- Front half of the box around a small drone's camera. It locates the camera and takes the knocks from ahead.
- Datum: the middle of the seam plane; x left, y back, z up.
- The rear half has a 23.6 x 19.6 mm outline and a 1.1 mm wall. It has 1.4 mm dowel sockets at (x, z) = (10, 8) and (-10, -8). Its 1.4 mm thread-forming screws stand 4.6 mm out of the seam at (-9.2, 7.2) and (9.2, -7.2).
- Camera: a 14.6 mm square board with its front face at y -4.4, pressed forward by foam. The lens holder is 9.8 mm across, with a 10.4 mm square foot. The lens rim is 10.8 mm across and reaches y -16.
- The lens is already fitted when this part goes on from the front.
- Rubber bushes with a 4.2 mm waist sit half in each side wall, at z 0.
- 50,000 a year.

Because the lens is fitted first, the front opening must pass its 10.8 mm rim. I make it 11.4 mm, which leaves 0.3 all round.

The camera is located by ribs from the walls. They leave 0.15 mm beside the board, and their steps end at y -4.4, where the foam presses the board home. The steps reach in to 6.2 mm from the centre and so clear the holder's foot by 1 mm.

The shell is ABS, injection moulded, 8.2 mm deep with 1.1 mm walls. Its front corners are rounded at 3.6 mm so that they glance off obstacles. Two 1.2 mm dowels line up the seam.

Corner posts take the screws in 1.15 mm pilots, 6.1 mm deep for the 4.6 mm that arrives, so the tip never bottoms. Half-round notches of 4.0 mm pinch the bushes' waists when the box closes.

CAD program (CadQuery, mm):

```python
"""Case front."""

import math
import cadquery as cq

DRAFT = 0.5
CASE_W, CASE_H, CASE_FRONT, CASE_WALL = 23.6, 19.6, 8.2, 1.1
FRONT_CORNER, LENS_HOLE = 3.6, 11.4
CASE_SCREWS, DOWELS = [(-9.2, 7.2), (9.2, -7.2)], [(10, 8), (-10, -8)]
POST_D, DOWEL_D, DOWEL_L = 3.5, 1.2, 2
CASE_SCREW_L = 8
CASE_PILOT_D = 1.15
CASE_SCREW_Y = 3.4
RIB_T = 1.1
RIB_Z = 3.3
UNIT_PLAY = 0.15
WAIST_D = 4.2
UNIT_SIDE = 14.6
SENSOR_Y = -4.4


def taper(height, draft=DRAFT):
    return height * math.tan(math.radians(draft))


def turned(profile):
    """A round piece from its half section (radius, distance along the Y axis)."""
    return cq.Workplane("XY").polyline(profile).close().revolve(360, (0, 0), (0, 1))


def case_body(inset):
    """The front half of the case as a solid; with an inset, the room inside it."""
    half, high, deep = CASE_W / 2 - inset, CASE_H / 2 - inset, CASE_FRONT - inset
    lean = taper(deep, 1)
    side = (
        cq.Workplane("YZ")
        .polyline([(deep, -high - lean), (deep, high + lean), (-2 * deep, high - 2 * lean), (-2 * deep, 2 * lean - high)])
        .close()
        .extrude(CASE_W, both=True)
    )
    return (
        cq.Workplane("XY")
        .polyline([(-half, 0), (half, 0), (half - lean, -deep), (lean - half, -deep)])
        .close()
        .extrude(CASE_H, both=True)
        .edges("|Z and <Y")
        .fillet(FRONT_CORNER - inset)
        .intersect(side)
        .edges()
        .filter(lambda e: abs(e.Center().z) > high - 0.5 and abs(e.Center().y) > 0.1)
        .fillet(0.5)
    )


def case_half(seat):
    """The hollow half with corner posts, stepped ribs whose steps lie at y = seat, and the notches that close round the bushes."""
    outer, room, limit = case_body(0), case_body(CASE_WALL), case_body(CASE_WALL / 2)
    floor = cq.Plane(origin=(0, -CASE_FRONT, 0), xDir=(1, 0, 0), normal=(0, 1, 0))
    fittings = (
        cq.Workplane(floor)
        .pushPoints([(x + math.copysign(1, x), -(z + math.copysign(1, z))) for x, z in DOWELS + CASE_SCREWS])
        .rect(2, 2)
        .offset2D(POST_D / 2)
        .extrude(CASE_FRONT, taper=DRAFT)
    )
    for reach, length in ((UNIT_SIDE / 2 + UNIT_PLAY, CASE_FRONT - 0.3), (UNIT_SIDE / 2 - 1.1, CASE_FRONT - abs(seat))):
        ribs = (
            cq.Workplane(floor)
            .rarray(2 * reach + 6, 2 * RIB_Z, 2, 2)
            .rect(6, RIB_T + 0.1)
            .pushPoints([(0, -reach - 3), (0, reach + 3)])
            .rect(RIB_T + 0.1, 6)
            .extrude(length, taper=DRAFT)
        )
        fittings = fittings.union(ribs)
    waist = cq.Workplane("YZ").circle(WAIST_D / 2 - 0.1).extrude(CASE_W / 2 + 1, both=True)
    return outer.cut(room).union(fittings.intersect(limit)).cut(waist)


def make_case_front():
    r = DOWEL_D / 2
    dowel = turned([(0, 0), (r, 0), (r, DOWEL_L - 0.3), (r - 0.2, DOWEL_L), (0, DOWEL_L)])
    mouth, deep = CASE_PILOT_D / 2, CASE_SCREW_L - CASE_SCREW_Y + 1.5
    pilot = turned([(0, 0), (mouth + 0.2, 0), (mouth, -0.2), (mouth - taper(deep), -deep), (0, -deep)])
    lens = cq.Workplane("XZ", origin=(0, -CASE_FRONT, 0)).circle(LENS_HOLE / 2).extrude(-2 * CASE_WALL)
    front = case_half(SENSOR_Y).cut(lens)
    for x, z in DOWELS:
        front = front.union(dowel.translate((x, 0, z)))
    for x, z in CASE_SCREWS:
        front = front.cut(pilot.translate((x, 0, z)))
    return front


result = make_case_front()
```
